- Carries the camera of a racing quadcopter and lets it tilt. Datum: the tilt axis; forward and up are measured with the camera level.
- Camera: 22 mm square, 9 mm deep, 8.5 g, lens head 17 mm across, 14 to 23 mm ahead of its back. M2 threads in both sides lie on the lens axis, 4 mm ahead of its back. Its lead leaves the back 7.5 mm below the lens axis.
- Cage plates: flat, 26 mm apart. An M2 screw through each, on the tilt axis, enters 3.5 mm and clamps by friction.
- A fixed 5 mm bar crosses 20 mm above the axis and 6.8 mm ahead of it. The camera must still tilt up by 50 degrees.
- At 20 degrees up, a fixed stop lies 6 mm above the axis, 3 to 6 mm behind it, measured along the tilted camera.
- Retightened often; 200 a year.

The bar above decides where the camera hangs. With the lens axis through the tilt axis, the lens would touch it at 40 degrees. Carried 7 mm lower, it gets to 60.

The cradle is printed in PETG, standing upright. Two cheeks fill the 2 mm between camera and plates, and a 1.8 mm web lies behind the camera. Web and cheeks end 11 mm below the tilt axis, which leaves the lead free. The camera's screws are countersunk, so that the cheeks stay flat against the plates.

Behind the web, a block at each side holds a heat-set M2 insert, since bare plastic threads would wear with retightening. The blocks are 5.5 mm wide and the holes 5 mm deep, which leaves a thin 0.5 mm skin. Their undersides slope at 45 degrees and print without support. Their flat tops, 6 mm above the axis and reaching 5 mm back, meet the stop.

The model, in build123d:

```python
"""Camera cradle. Hangs the camera from the pivot, which is its origin: the camera's back lies on the web, and its sides between the cheeks."""

from build123d import *

M2_CLEAR = 2.2
CAGE_HALF = 13                  # the camera's cradle fits between the plates
CAM_SIZE = 22
CAM_BACK = 3
CAM_HOLE, CAM_DROP = 7, 7       # its M2 holes lie on its lens axis, which the cradle carries ahead of and under the pivot
CRADLE_TOP, CRADLE_BACK, CRADLE_LOW, CRADLE_WEB, CHEEK_L, BLOCK_W = 6, 5, 11, 1.8, 8, 5.5
INSERT_D, INSERT_L, SINK_D2 = 3, 4, 4.7     # M2 heat-set inserts on the pivot; countersinks for ISO 10642 M2

web, low, top = CRADLE_WEB - CAM_BACK, -CRADLE_LOW, CRADLE_TOP
with BuildPart() as cradle:
    with BuildSketch(Plane.XZ):
        Polygon((-CAM_BACK - CHEEK_L, low), (web, low), (web, web - CRADLE_BACK), (CRADLE_BACK, 0), (CRADLE_BACK, top), (-CAM_BACK, top),
                (-CAM_BACK - CHEEK_L, top - CHEEK_L), align=None)
    extrude(amount=CAGE_HALF, both=True)
    with Locations((-CAM_BACK, 0)):
        Box(CHEEK_L, CAM_SIZE, 2 * CRADLE_LOW, align=(Align.MAX, Align.CENTER, Align.CENTER), mode=Mode.SUBTRACT)
    with Locations((web, 0)):
        Box(CHEEK_L, 2 * (CAGE_HALF - BLOCK_W), 2 * CRADLE_LOW, align=(Align.MIN, Align.CENTER, Align.CENTER), mode=Mode.SUBTRACT)
    for j in (-1, 1):
        with Locations(Plane((0, j * CAGE_HALF, 0), z_dir=(0, j, 0))):
            Hole(INSERT_D / 2, INSERT_L + 1)
        with Locations(Plane((-CAM_HOLE, j * CAGE_HALF, -CAM_DROP), z_dir=(0, j, 0))):
            CounterSinkHole(M2_CLEAR / 2, SINK_D2 / 2, CAGE_HALF, 90)

result = cradle.part
```
